The intermediate shaft of a gripper's gearbox receives torque from a wheel pressed on it and drives the last stage.

Zero is the gearbox floor. Two ball bearings 684 (4 x 9 x 4 mm) carry the shaft. The lower one lies from −4 to 0; the upper one's seat in the lid begins at 30.5 mm and is 4 mm deep, and 0.2 mm of end play is wanted. The pressed-on wheel has an 11 mm bore, 4.3 mm long, with its underside at 9.2 mm. The driven gear has 61 teeth, module 0.7, 20°, unshifted, 28 mm away, with teeth from 16 to 20 mm.

Boost brings 1.55 Nm, before losses. Speed is 300 rpm, reversing, in grease. Bearings go on from the ends and must lift out with the shaft. Plan for 1,500 a year.

28 mm at module 0.7 makes 80 teeth in all, so the shaft gets 19, unshifted. 1.55 Nm / 6.65 mm is 234 N. On the gear's 4 mm of width that bends the teeth to about 270 MPa, which calls for case-hardened 16MnCr5.

The teeth are cut into the shaft, from 13.5 to 21 mm. Their lower end stops the wheel, which is pressed on an 11.03 mm seat right beside them. Torque thus passes only through thick steel, and the 5 mm ends carry bending alone: at most about 135 MPa above the pinion, where 0.5 mm chamfers ease the step.

Bearing journals are ground to 4.005 mm, a light press in the inner rings. The 5 mm shoulders locate the rings, and they lie 30.3 mm apart, which leaves the 0.2 mm of end play.

The shaft is turned in two chuckings, hobbed, hardened, and ground on journals and wheel seat.

The part in CadQuery (millimetres):

```python
"""Pinion shaft B."""

import math
import cadquery as cq


def polar(radius, angle):
    return radius * math.cos(math.radians(angle)), radius * math.sin(math.radians(angle))


EDGE = 0.5  # chamfer left in the corners where the 5 mm ends meet the thick middle
LEAD = 0.3  # lead-in of seats and bores
PRESS = 0.03
RING_FIT = 0.005  # k5 under inner rings
DECK_Z = (27, 32)
SKIRT_Z = 62.5
PRESSURE_ANGLE, BACKLASH = 20, 0.04
PINION_B = (0.7, 19, 0)


def tip_d(gear):
    return round(gear[0] * (gear[1] + 2 + 2 * gear[2]), 2)


B_BEARING = (4, 9, 4)
END_PLAY = 0.1
WHEEL_SEAT_D = 11
WHEEL_B_Z = 41.2
WHEEL_B_BOSS = 4.3
SHAFT_B_D, SHAFT_B_SPAN = 5, SKIRT_Z - DECK_Z[1] - 2 * END_PLAY
SHAFT_B_SEAT = (WHEEL_B_Z - DECK_Z[1], WHEEL_B_Z - DECK_Z[1] + WHEEL_B_BOSS)
PINION_B_TEETH = (SHAFT_B_SEAT[1], 21)
B_JOURNAL_D = B_BEARING[0] + RING_FIT
SHAFT_B_TURNED = [(B_JOURNAL_D, -B_BEARING[2], LEAD), (B_JOURNAL_D, 0, 0), (SHAFT_B_D, 0, 0), (SHAFT_B_D, SHAFT_B_SEAT[0], EDGE),
                  (WHEEL_SEAT_D + PRESS, SHAFT_B_SEAT[0], LEAD), (WHEEL_SEAT_D + PRESS, SHAFT_B_SEAT[1], 0),
                  (tip_d(PINION_B), PINION_B_TEETH[0], 0.2), (tip_d(PINION_B), PINION_B_TEETH[1], 0.2), (SHAFT_B_D, PINION_B_TEETH[1], EDGE),
                  (SHAFT_B_D, SHAFT_B_SPAN, 0), (B_JOURNAL_D, SHAFT_B_SPAN, 0), (B_JOURNAL_D, SHAFT_B_SPAN + B_BEARING[2], LEAD)]


def chamfered(steps):
    """The (radius, height) points of a turned contour, its corners broken."""
    points = [(0, steps[0][1]), *[(d / 2, z) for d, z, _ in steps], (0, steps[-1][1])]
    out = []
    for before, here, after, (_, _, c) in zip(points, points[1:], points[2:], steps):
        toward = lambda p: tuple(h + c * (q - h) / math.dist(p, here) for h, q in zip(here, p))
        out += [toward(before), toward(after)] if c else [here]
    return out


def turned(steps):
    low, high = steps[0][1], steps[-1][1]
    return (
        cq.Workplane("XZ")
        .polyline([*chamfered(steps), (0, high), (0, low)])
        .close()
        .revolve(360, (0, 0, 0), (0, 1, 0))
    )


def tooth_gaps(gear, z0, z1):
    """The gaps between involute teeth; a tooth points along +X."""
    m, teeth, shift = gear
    alpha = math.radians(PRESSURE_ANGLE)
    base, root, out = m * teeth / 2 * math.cos(alpha), m * (teeth / 2 - 1.25 + shift), tip_d(gear) / 2 + 0.1
    involute = lambda a: math.tan(a) - a
    half_tooth = (math.pi / 2 + 2 * shift * math.tan(alpha) - BACKLASH / m) / teeth + involute(alpha)
    flank = lambda r, side: polar(r, side * math.degrees(math.pi / teeth - half_tooth + involute(math.acos(min(base / r, 1)))))
    middle = (2 * base + out) / 3
    gap = (
        cq.Workplane("XY", origin=(0, 0, z0))
        .moveTo(*flank(root, 1))
        .lineTo(*flank(base, 1))
        .threePointArc(flank(middle, 1), flank(out, 1))
        .threePointArc((out, 0), flank(out, -1))
        .threePointArc(flank(middle, -1), flank(base, -1))
        .lineTo(*flank(root, -1))
        .close()
        .extrude(z1 - z0)
        .val()
    )
    return (
        cq.Workplane("XY")
        .polarArray(0, 180 / teeth, 360, teeth)
        .eachpoint(lambda loc: gap.moved(loc))
    )


result = turned(SHAFT_B_TURNED).cut(tooth_gaps(PINION_B, *PINION_B_TEETH))
```
